Each handle of our hand snips is fixed to its blade by one of these at the front and by a staked tongue further back. There are two per tool, so 400,000 a year.

The joint is a sandwich: a 2.5 mm hardened blade tang between two flat ears of 1.5 mm mild steel. As pressed, the ears measure 5.65 mm over their outer faces. All three layers have a 3.2 mm hole, in line, and the nearest edge of an ear is 5.4 mm from the hole's centre. Both sides can be reached with a small bench press.

When the user squeezes with 100 N, the joint carries 300 N across its axis, shared by the two ears. Any looseness here is felt at the blade points. The heads stay exposed to sap and rain.

Strength is no problem here: 300 N over two sections of 3.2 mm diameter is 19 MPa. Looseness is, so the material has to flow. I take soft C10C steel, cold-headed and zinc plated.

The wire goes in at 3 mm, which drops easily through three holes. Upsetting the tail swells the shank to 3.2 mm and fills them, and also draws the ears down on the tang.

The made head is 5 mm across and 1.1 mm high, and the upset one 4.5 mm by 1.2 mm. Both overlap the hole all round and sit well inside the ear's edge. Their rims are rounded by 0.5 mm, as fingers pass over them. The length between the heads is drawn as 5.65 mm, the joint's thickness as pressed; with the ears closed on the tang it is about 5.5 mm.

The model, in OpenSCAD:

```openscad
// Tang rivet.

$fn = 96;

STRIP = 2.5;
RIVET_HOLE = 3.2;
SHEET = 1.5;
NOSE_PLAY = 0.15; // the ears are drawn as pressed; the rivet closes them on the tang
NOSE_R = (STRIP + NOSE_PLAY) / 2 + SHEET; // half the joint's thickness, as pressed
TANG_RIVET_SIZE = [5, 1.1, 2 * NOSE_R];
RIVET_EDGE_R = 0.5;
UPSET_D = 4.5; // upsetting also swells the tang rivet until it fills its holes
UPSET_H = 1.2;
eps = 0.01;

// A disc on z = 0 with its top edge rounded.
module rounded_disc(d, h, r) {
    rotate_extrude()
        polygon([
            [0, 0],
            [d / 2, 0],
            for (a = [0 : 360 / $fn : 90])
                [d / 2 - r + r * cos(a), h - r + r * sin(a)],
            [0, h]
        ]);
}

// The made head, which stands on z = 0, and the shank under it.
// The shank runs eps into the head and into the upset.
module rivet(head_d, head_h, length, shank_d) {
    rounded_disc(head_d, head_h, RIVET_EDGE_R);
    translate([0, 0, -length - eps])
        cylinder(d = shank_d, h = length + 2 * eps);
}

module upset() {
    translate([0, 0, -TANG_RIVET_SIZE[2]])
        mirror([0, 0, 1])
            rounded_disc(UPSET_D, UPSET_H, RIVET_EDGE_R);
}

union() {
    rivet(TANG_RIVET_SIZE[0], TANG_RIVET_SIZE[1], TANG_RIVET_SIZE[2], RIVET_HOLE);
    upset();
}
```
